- Side door of a laser cutter's chamber: access for cleaning, and the way in for air that an extractor draws out. At least 90 cm² of openings, none wider than 6.
- Datum: lower edge of the door's outside face, at mid-width. The opening is 726 wide; it starts 3.5 below the datum and ends 272.5 above.
- The door folds down about an axis 20 above the datum and 9 behind the face, on 8 mm shoulder screws at both ends.
- A lip at the top stops it 15 behind the face.
- Quarter-turn lock: body 19 across with flats at 16, on the centreline, 27 below the door's top edge.
- Stays at both ends hold it open. Leaning 100 N on its edge puts about 210 N in each, taken by separate bars inside the ends.
- 300 a year, no press tools.

A folded pan gives a stiff door from one sheet. I take 1.2 DC01, 722 x 270.5, with 15 mm flanges on all four sides. That leaves a 2 mm gap at the sides and top, and the flange depth meets the stop lip. The corners are relieved so that the four folds don't collide. The door weighs about 2 kg.

The heel needs care, because the lower corner swings below its shut position. Its outer corner, rounded to 2.4, sweeps 21.2 from the axis. The opening's edge is 23.5 away, so 2.3 remains.

For air I cut 25 slots of 80 x 5, in five rows and five columns, which gives 99 cm². They sit low, centred 80 above the edge, clear of the lock. Solid strips 30 wide between the columns keep the face stiff.

The pivot holes are 8.3, and the lock hole has two flats so the lock can't turn. Everything is laser-cut before folding, and the door is powder coated after the bars are welded in.

The part in CadQuery (millimetres):

```python
"""Lower left door."""

import cadquery as cq

SKIN = 1.2
FLANGE = 15
GAP = 2
HEEL = 3.5
LOWER_Y, LOWER_Z = (80, 806), (414, 690)
PIVOT_IN = 20
PIVOT_DEEP = 9
PIVOT_HOLE = 8.3
LOCK_IN = 27
LOCK_D = 19
LOCK_FLATS = 16


def folded(width, length, flange):
    """A sheet with its top on z = 0 and a flange down at each end of its width, with rolled corners."""
    outer = (
        cq.Workplane("XY", origin=(0, 0, -flange))
        .box(width, length, flange, centered=(True, True, False))
        .edges("|Y and >Z")
        .fillet(2 * SKIN)
    )
    inner = (
        cq.Workplane("XY", origin=(0, 0, -flange))
        .box(width - 2 * SKIN, length, flange - SKIN, centered=(True, True, False))
        .edges("|Y and >Z")
        .fillet(SKIN)
    )
    return outer.cut(inner)


def lock_holes(points):
    """Cam lock cut-outs, with two flats."""
    flats = cq.Workplane("XY").pushPoints(points).rect(LOCK_FLATS + 0.3, LOCK_D + 1).extrude(-SKIN)
    return cq.Workplane("XY").pushPoints(points).circle(LOCK_D / 2 + 0.15).extrude(-SKIN).intersect(flats)


LOWER_DOOR = (LOWER_Y[1] - LOWER_Y[0] - 2 * GAP, LOWER_Z[1] - LOWER_Z[0] - GAP - HEEL)
RELIEF = 2 * SKIN + 0.3


def pan(width, height, flange):
    """A sheet with four flanges: its face on z = 0, one long edge along x."""
    sides = folded(height, width - 2 * RELIEF, flange).rotate((0, 0, 0), (0, 0, 1), 90)
    ends = folded(width, height - 2 * RELIEF, flange)
    return sides.union(ends).translate((0, height / 2, 0))


def door_pan(width, height):
    """It turns about its lower edge."""
    pivots = (
        cq.Workplane("YZ")
        .center(PIVOT_IN, -PIVOT_DEEP)
        .circle(PIVOT_HOLE / 2)
        .extrude(width, both=True)
    )
    return pan(width, height, FLANGE).cut(pivots)


# fresh air for the extractor
vents = (
    cq.Workplane("XY", origin=(0, 80, 0))
    .rarray(110, 14, 5, 5)
    .slot2D(80, 5)
    .extrude(-SKIN)
)

door = (
    door_pan(*LOWER_DOOR)
    .cut(vents)
    .cut(lock_holes([(0, LOWER_DOOR[1] - LOCK_IN)]))
)

result = door
```
